The battery cover of a drone is a 2 mm ABS shell that swings on one hinge leaf at the middle of its tail wall. The leaf is only 36 mm wide, and the thin wall would flex and crack round its screws. A part inside the wall has to spread the load.

Datum: the wall's lower edge at its middle, measured up the wall.

- Leaf, outside: covers the wall from 8 to 46 mm up; M4 threads 11 mm either side of the middle, 26 mm up. The screws come from inside.
- Flat room inside: 140 mm wide at the edge, wider above, 90 mm high.
- Load: the cover weighs about 0.8 kg with its centre some 250 mm from the hinge, so up to 2 N·m as it swings, plus pushes by hand.
- Rain and condensation. 100 a year.

Stiffness over a wide area for little mass points to a plain plate. It is 2 mm 7075, laser-cut and anodised, and needs no bend because the wall is flat.

At 110 × 76 mm it is three times as wide as the leaf and twice as high. The bending therefore leaves the metal well away from the screws, where the ABS carries it over a long edge. It sits from 10 to 86 mm up the wall, which keeps it clear of the cover's lower edge and inside the flat area. Its corners are rounded by 12 mm so that no sharp point presses into the plastic.

Two 4.5 mm holes match the leaf's threads, and the screw heads bear on aluminium instead of on ABS.

The plate is also glued to the wall over its whole face. Both screws sit in one row, so without the glue the wall would lift off the plate when the open cover is pushed back against its stop, and would bend at the upper edge of the narrow leaf.

The part in build123d (millimetres):

```python
"""Hinge backing."""

from build123d import *

CLEAR = {3: 3.4, 4: 4.5, 5: 5.5, 6: 6.6}  # ISO 273 medium clearance holes
LEAF_SCREWS = 22
LEAF_SCREW_UP = 26
BACKING, BACKING_UP = (110, 76, 2), 48  # spreads the leaf's load over the tail wall


def round_holes(*patterns):
    with BuildSketch() as holes:
        for d, spots in patterns:
            with Locations(*spots):
                Circle(d / 2)
    return holes.sketch


with BuildPart() as plate:
    with BuildSketch():
        with Locations((0, BACKING_UP)):
            RectangleRounded(*BACKING[:2], 12)
        add(round_holes((CLEAR[4], [(side * LEAF_SCREWS / 2, LEAF_SCREW_UP) for side in (1, -1)])), mode=Mode.SUBTRACT)
    extrude(amount=BACKING[2])

result = plate.part
```
